A talking head shows its teeth when it speaks or smiles. This is one row, and the same row serves above and below, so 200 a year are needed. Datum: the gum's face, on the centre line; f is forward of the gum's screws, in mm.

- The gum has six sockets on each side, 2 deep. Centres, to the side and f, with the turn: 3.9/15, 8°; 10.6/12.8, 30°; 15.5/8.5, 52°; 18.6/2.7, 70°; 20.4/−3.7, 79°; 21.3/−10.4, 84°.
- Socket widths: 7.2, four of 6.0, 6.4. Depths: 3.4, 3.6, 4.6, 5.6, 5.8, 6.2.
- A groove 2 wide joins the sockets.
- The opposite gum's face is 16 away when the mouth is shut. The rows must not touch.
- They never bite. They should look natural from a metre away, indoors.

Twelve loose teeth would each need lining up, so I make the row in one piece. A band 1.8 mm wide runs through all of them, from the roots to 5.4 mm above the gum. It ends 1.6 mm below the tips, so the teeth still look separate there.

The teeth are 7 mm high. Two rows leave 16 − 14 = 2 mm between them when the mouth is shut. The roots are 0.1 mm smaller than the sockets on each side, which leaves room for glue. Above the gum each tooth widens by 0.3 mm, and its last 1.2 mm thins toward an edge.

Printing in ivory resin gives small, clean shapes without a mould. The supports stand on the roots, where their marks disappear into the gum.

CAD program (build123d, mm):

```python
"""Teeth. A row, standing on the gum's face at z = 0 with its roots below. Forward is -y, and the gum's screws lie on y = -80, so f = -80 - y."""

from build123d import *

SIDES = (1, -1)


def outline(points, radius=0):
    face = Face(Wire.make_polygon([(*p, 0) for p in points]))
    return face.fillet_2d(radius, face.vertices()) if radius else face


def mirrored(points):
    return [*points, *((-a, b) for a, b in reversed(points) if a)]


TOOTH_H = 7
TEETH = [(3.9, -95, 8, 7.6, 3.2), (10.6, -92.8, 30, 6.4, 3.4), (15.5, -88.5, 52, 6.4, 4.4), (18.6, -82.7, 70, 6.4, 5.4), (20.4, -76.3, 79, 6.4, 5.6), (21.3, -69.6, 84, 6.8, 6)]  # x, y, turn, width, depth


def tooth_row(sections):
    """Each tooth as a loft through (z, what is added to its half width, to its half depth)."""
    return [Solid.make_loft([Pos(s * x, y, z) * Rot(0, 0, s * turn) * outline(mirrored([(w / 2 + wide, -d / 2 - deep), (w / 2 + wide, d / 2 + deep)]), 0.9 * (d / 2 + deep)).outer_wire()
                             for z, wide, deep in sections], True) for x, y, turn, w, d in TEETH for s in SIDES]


def arch(grow, z0, z1):
    """A band along the row of teeth."""
    line = [(-x, y) for x, y, *_ in reversed(TEETH)] + [(x, y) for x, y, *_ in TEETH]
    band = Face(Wire([Edge.make_spline([Vector(*at, z0) for at in line])]).offset_2d(grow))
    return Solid.extrude(band, (0, 0, z1 - z0))


with BuildPart() as p:
    add(tooth_row([(-2, -0.3, 0), (1, -0.3, 0), (TOOTH_H - 1.2, -0.15, -0.15), (TOOTH_H, -0.5, -0.7)]))
    add(arch(0.9, -2, TOOTH_H - 1.6))

result = p.part
```
